Design the removable front of a welding-wire spool case on a robot, which keeps dust off the wire and hands off a spool that is live at welding voltage. Measured forward from the case's rim, which is 322 mm across and tapers 3° toward its back, the 300 mm spool ends at 49 mm, its hub nut at 61 mm, and a fixed spindle with an M8 thread at 62 mm, where a hand knob with a 20 mm collar holds the lid. It comes off at every spool change, in a shop with grinding dust and some spatter, and 400 are made a year.

The lid has to insulate, weigh little and cover a 322 mm rim, so it is a dish of 2 mm ABS. At 400 a year a thermoforming tool is far cheaper than an injection mould of this size. The sheet is drawn over a raised tool, which leaves the accurate surface inside, where the lid meets the case.

It is 328 mm across and 70 mm deep, and laps the rim by 6 mm with 0.7 to 1.3 mm of play, so it goes on without aiming. Its floor rests on the spindle's end, so the knob clamps it there and doesn't bend it. The nut stays 1 mm clear.

The walls have 3° of draft to release. The outer corner is rounded to 22 mm, which keeps the sheet from thinning there and still clears the spool's edge by about 7 mm. The only hole is 9 mm, for the knob's screw.

CAD program (CadQuery, mm):

```python
"""Spool lid. Its own rim lies on z = 0 and it faces forward along +z; the case's rim is at z = 6."""

import math
import cadquery as cq

CLEAR = {3: 3.4, 4: 4.5, 5: 5.5, 6: 6.6, 8: 9, 10: 11}

CASE_R = 164
CASE_T = 2
CASE_LID_DEPTH = 70
CASE_DRAFT = 3
CASE_EDGE = 22


def dish(rim, depth, wall=0, beyond=0):
    """A formed dish with its rim of that radius on z = 0; with wall, the room inside it."""
    slope = math.tan(math.radians(CASE_DRAFT))
    return (
        cq.Workplane("XZ")
        .polyline([
            (0, -beyond),
            (rim - wall + beyond * slope, -beyond),
            (rim - wall - (depth - wall) * slope, depth - wall),
            (0, depth - wall),
        ])
        .close()
        .revolve(360, (0, 0), (0, 1))
        .faces(">Z")
        .edges()
        .fillet(CASE_EDGE - wall)
    )


result = (
    dish(CASE_R, CASE_LID_DEPTH)
    .cut(dish(CASE_R, CASE_LID_DEPTH, CASE_T, 1))
    .faces(">Z")
    .workplane(origin=(0, 0, CASE_LID_DEPTH))
    .hole(CLEAR[8])
)
```
